- Job: the removable top of a robot chassis, and the deck for whatever the user mounts on it.
- Load: up to 98 N, pressing down.
- It rests on two wall flanges along its long sides. Their inner edges are at y ±48 (±54.5 over 19 mm at x ±22.5) and their outer faces at y ±67.5, measured from the lid's centre with x forwards. They have M3 threads at x ±60, y ±60.
- End caps begin at x ±72.3, and their tops stand 1.5 mm above the flanges. The lid should lie flush with them.
- Users fix small boards of many hole patterns with M2.5 screws, without drilling.
- Leads from the electronics below come up to those boards near the middle. Others, a battery lead among them, cross as little as 2 mm under the lid.
- It is used indoors and taken off for service. 2,000 are needed a year.

Flush with the caps means 1.5 mm sheet. I use aluminium 5052-H32, laser cut and anodised: the many openings then need no punch tools at this volume. The blank is 144 x 135 mm, with 0.3 mm to each cap.

No single hole pattern suits every board, so there are 17 slots, 3 mm wide, running both along and across. An M2.5 screw slides along them, which suits many patterns, though not every one. Its head must go below the lid, at most 1.5 mm high, and its nut above, and the user's instructions must say so: a nut below takes 2 mm by itself, and the screw's end would then rub on the leads and could bare the battery's. The leads come up through a 19 x 35 mm window with 4 mm cut corners.

The price is strength. Over the 96 mm between the flanges I estimate that the sheet yields at a slot's end from about 115 N, not far above the 98 N asked. This needs a test, and a full load should stand on a plate that reaches both flanges. Four 3.4 mm holes match the wall threads.

CAD program (build123d, mm):

```python
"""Lid."""

from build123d import *

SHEET = 1.5
BODY_W = 135
LID_L = 144
LID_CORNER = 1
M3_CLEAR = 3.4
LID_SCREW_X = 60
SCREW_Y = 60
SLOT_W = 3
LID_SLOTS_ALONG = [  # y, from x, to x
    (34, 7.5, 23), (28, 7.5, 23), (13.5, 12, 29), (7.5, 10.5, 34.5), (0.5, 11.5, 23), (-14.5, 7.5, 23), (-20.5, 8.5, 23),
    (-34.5, 7.5, 40), (-34.5, -54, -6), (13, -43.5, -27), (7.5, -52.5, -33), (0.5, -38.5, -27)]
LID_SLOTS_ACROSS = [(48, -48, 36), (4, -48, 43.5), (-40.5, -27.5, -7), (-63, 4.5, 48), (-63, -48, -4.5)]  # x, from y, to y
WINDOW_X, WINDOW, WINDOW_CORNER = -11.5, (19, 35), 4

with BuildPart() as lid:
    with BuildSketch():
        RectangleRounded(LID_L, BODY_W, LID_CORNER)
        with GridLocations(2 * LID_SCREW_X, 2 * SCREW_Y, 2, 2):
            Circle(M3_CLEAR / 2, mode=Mode.SUBTRACT)
        for y, x0, x1 in LID_SLOTS_ALONG:
            with Locations(((x0 + x1) / 2, y)):
                SlotOverall(x1 - x0, SLOT_W, mode=Mode.SUBTRACT)
        for x, y0, y1 in LID_SLOTS_ACROSS:
            with Locations((x, (y0 + y1) / 2)):
                SlotOverall(y1 - y0, SLOT_W, rotation=90, mode=Mode.SUBTRACT)
    extrude(amount=SHEET)
    with BuildSketch() as window:
        with Locations((WINDOW_X, 0)):
            Rectangle(*WINDOW)
        chamfer(window.vertices(), WINDOW_CORNER)
    extrude(amount=SHEET, mode=Mode.SUBTRACT)

result = lid.part
```
